We need the side and rear wall of a pump tower, 205 mm high between a plastic deck and a lid. Datum: the centre of the four screw axes, at the lower end, y to the rear.

- Screw axes at x ±46, y ±46. M4 studs enter 7 mm from below, M4 screws 13 mm from above.
- The front stays open for a separate panel, whose tongues have outer faces at x ±50.3 from y -71 to -66.
- Rear: an M12 exhaust fitting near x -25, z 181, pointing about 18° off straight back, and a 4 mm earth stud at x 9, z 35.
- Inside, a motor's lead outlet reaches x -49.5 between y -2 and 14. The motor sways; leave it 5 mm.
- The deck is 126 mm wide and ends at y 68.

The lid's handle pulls up with 100 N at y -61. The wall is wiped with ethanol and bleach. Deck and lid will follow your outline. 2,000 a year.

One section serves the full height, so I extrude it in 6063-T6, saw it to 205 mm and anodise it. Ethanol does the anodic film no harm, but bleach left to dry attacks it, so the instructions must ask for a wipe with water straight after bleach. The wall is 2.5 mm thick.

The four screw points become channels inside the section. Each is open along one side, so the die needs no closed hollow. The block at each rear channel reaches 4.1 mm outward from the screw axis; at 3.9 mm, a sliver of 0.13 x 0.25 mm would stay shut in between the channel and the wall's corner. Their 3.3 mm bores are tapped M4 at both ends, 15 mm deep, which takes the 13 mm screws. Each front thread carries 100 x 107 / 92 / 2 = 58 N.

The inner faces stand at ±50.5 mm by the front, 0.2 mm outside the panel's tongues. A flat side would pass the motor's lead outlet by only 1 mm, so the sides step outward in facets, by 5.5 mm in the middle, and leave over 6 mm. That makes the wall 117 mm wide on the 126 mm deck.

The rear is faceted too. One slanted facet gives the exhaust fitting a flat seat with a 12.5 mm hole, and the flat in the middle takes the earth stud. The anodic film insulates, so with the wall anodised all over the stud couldn't be relied on to earth it. I therefore have a spot 10 mm across round the stud's hole masked on the inside, so that the earth lead's ring sits on bare metal.

The part in CadQuery (millimetres):

```python
"""Tower wall. Its lower end is at z 0; the centre of the four screw axes is at x 0, y 141."""

import cadquery as cq

DECK_Z = 75
TOWER_Y, TOWER_HALF, TOWER_WALL = 141, 53, 2.5
NOSE_Y, JOINT_Y, SEAM_Z = 52, 70, 280
TOWER_H = SEAM_Z - DECK_Z
FACETS = [(39, 0), (35, 1.5), (27, 2), (25, 3), (13, 5.5)]  # along the side, outward
REAR_FACETS = [(39, 0), (37, 2), (13, 10)]
REAR_Y = TOWER_Y + TOWER_HALF + REAR_FACETS[-1][1]
POST, POST_R, POST_THREAD = 46, 4.2, 15
POSTS = [(x, TOWER_Y + y) for y in (-POST, POST) for x in (-POST, POST)]
OUTLET_Z, PORT_HOLE, EARTH_X, EARTH_Z = 256, 12.5, 9, 110
(T1, H1), (T2, H2) = REAR_FACETS[1:]
OUTLET = cq.Plane(
    origin=(-(T1 + T2) / 2, TOWER_Y + TOWER_HALF + (H1 + H2) / 2, OUTLET_Z - DECK_Z),
    xDir=(T1 - T2, H2 - H1, 0),
    normal=(H1 - H2, T1 - T2, 0),
)  # on the slanted rear facet, pointing outward


def tower_plan(inset, front=NOSE_Y):
    """The tower's outline, moved in by inset, as a solid of the wall's height."""
    half = TOWER_HALF - inset
    corner_y = TOWER_Y + half
    side = [(half + h, TOWER_Y - t) for t, h in FACETS] + [(half + h, TOWER_Y + t) for t, h in reversed(FACETS)]
    rear = [(t, corner_y + h) for t, h in REAR_FACETS]
    right = [(half, front), *side, (half, corner_y), *rear]
    left = [(-x, y) for x, y in reversed(right)]
    return (
        cq.Workplane("XY")
        .polyline(right + left)
        .close()
        .extrude(TOWER_H)
        .edges("|Z")
        .filter(lambda e: abs(abs(e.Center().x) - half) < 0.01 and abs(e.Center().y - corner_y) < 0.01)
        .fillet(7 - inset)
    )


wall = tower_plan(0, JOINT_Y).cut(tower_plan(TOWER_WALL))

for x, y in POSTS:  # open screw channels
    s = 1 if x > 0 else -1
    post = cq.Workplane("XY", origin=(x, y, 0))
    wall = wall.union(post.circle(POST_R).extrude(TOWER_H))
    wall = wall.union(post.center(3 * s, 0).rect(5, 4).extrude(TOWER_H))
    if y > TOWER_Y:  # a block fills the corner, so that no hollow stays shut in
        wall = wall.union(
            cq.Workplane("XY", origin=(x + 1.3 * s, y + 2.8, 0)).rect(5.6, 5.4).extrude(TOWER_H)
        )
    wall = wall.cut(cq.Workplane("XY", origin=(x, y, 0)).circle(1.65).extrude(TOWER_H))
    wall = wall.cut(
        cq.Workplane("XY", origin=(x, y, 0))
        .polyline([(0, 0), (-5 * s, 2.6), (-5 * s, -2.6)])
        .close()
        .extrude(TOWER_H)
    )

grooves = [
    (s * (TOWER_HALF + h + 0.4), TOWER_Y + e * t) for t, h in FACETS[1:3] for s in (-1, 1) for e in (-1, 1)
]
wall = wall.cut(cq.Workplane("XY").pushPoints(grooves).circle(1).extrude(TOWER_H))

for z in (0, TOWER_H):
    wall = wall.cut(
        cq.Workplane("XY", origin=(0, 0, z)).pushPoints(POSTS).circle(2).extrude(POST_THREAD, both=True)
    )  # M4

wall = wall.cut(cq.Workplane(OUTLET).circle(PORT_HOLE / 2).extrude(5, both=True))
wall = wall.cut(
    cq.Workplane("XZ", origin=(EARTH_X, REAR_Y, EARTH_Z - DECK_Z)).circle(2).extrude(5, both=True)
)  # for the earth stud; a spot 10 mm across round it is masked from anodising on the inside

result = wall
```
